Two of these foils, nested, form the moving wall of a hand valve for dry inert gas: they seal it from the air, close on a seat when pushed, and must spring open by themselves even with full vacuum beneath, since nothing pulls them up. Taking the ledge under their rims as datum, the ledge lies in a 26.1 mm recess, a bonnet pinches the rims with 10 kN on a land from 23 to 23.8 mm diameter, and the seat's land lies between 7 and 10.3 mm diameter, dished to a 50 mm radius that would touch datum level on the axis. A button with a matching crown moves 0.75 mm between open and shut, and a cone in the bonnet backs the foils against 17.2 bar, or 52 bar without bursting; 4,800 foils are needed a year, for use from -40 to 66 °C.

The foil has to be its own return spring, so it is blanked from spring hard 301 and pressed to a shallow dome. Dry inert gas allows this steel.

The dome rises 0.8 mm over 23 mm, just more than the 0.75 mm stroke, so it still touches the button when the valve is open. Under vacuum the air pushes the pair down with 0.101 MPa × 415 mm² = 42 N, which the domes must overcome.

Each ply is 0.15 mm thick. Bending it from its 83 mm dome radius to the button's opposite 50 mm crown costs about 193,000 × 0.075 × (1/83 + 1/50) = 460 MPa, taken as a strip. One 0.3 mm foil would see twice that. The full working stress is estimated at 830 MPa, so life remains to be tested.

The rim is flat from 23 mm out to 25.8 mm. That gives the pinching land a level surface and drops into the recess with 0.15 mm to spare all round.

The part in CadQuery (millimetres):

```python
"""Valve diaphragm. One ply, drawn free: the button holds the domes down on the seat while the valve is shut."""

import math

import cadquery as cq

V_LIP_D = 26
V_ROOM_D = 23
FOIL = 0.15
V_DOME = 0.8
V_FOIL_D = V_LIP_D - 0.2

# Sphere radius of the dome, and a point halfway out along its arc
dome_r = ((V_ROOM_D / 2) ** 2 + V_DOME**2) / (2 * V_DOME)
mid_x = V_ROOM_D / 4
mid_z = math.sqrt(dome_r**2 - mid_x**2) - (dome_r - V_DOME)

diaphragm = (
    cq.Workplane("XZ")
    .moveTo(0, V_DOME)
    .threePointArc((mid_x, mid_z), (V_ROOM_D / 2, 0))
    .lineTo(V_FOIL_D / 2, 0)
    .lineTo(V_FOIL_D / 2, FOIL)
    .lineTo(V_ROOM_D / 2, FOIL)
    .threePointArc((mid_x, mid_z + FOIL), (0, V_DOME + FOIL))
    .close()
    .revolve(360, (0, 0, 0), (0, 1, 0))
)

result = diaphragm
```
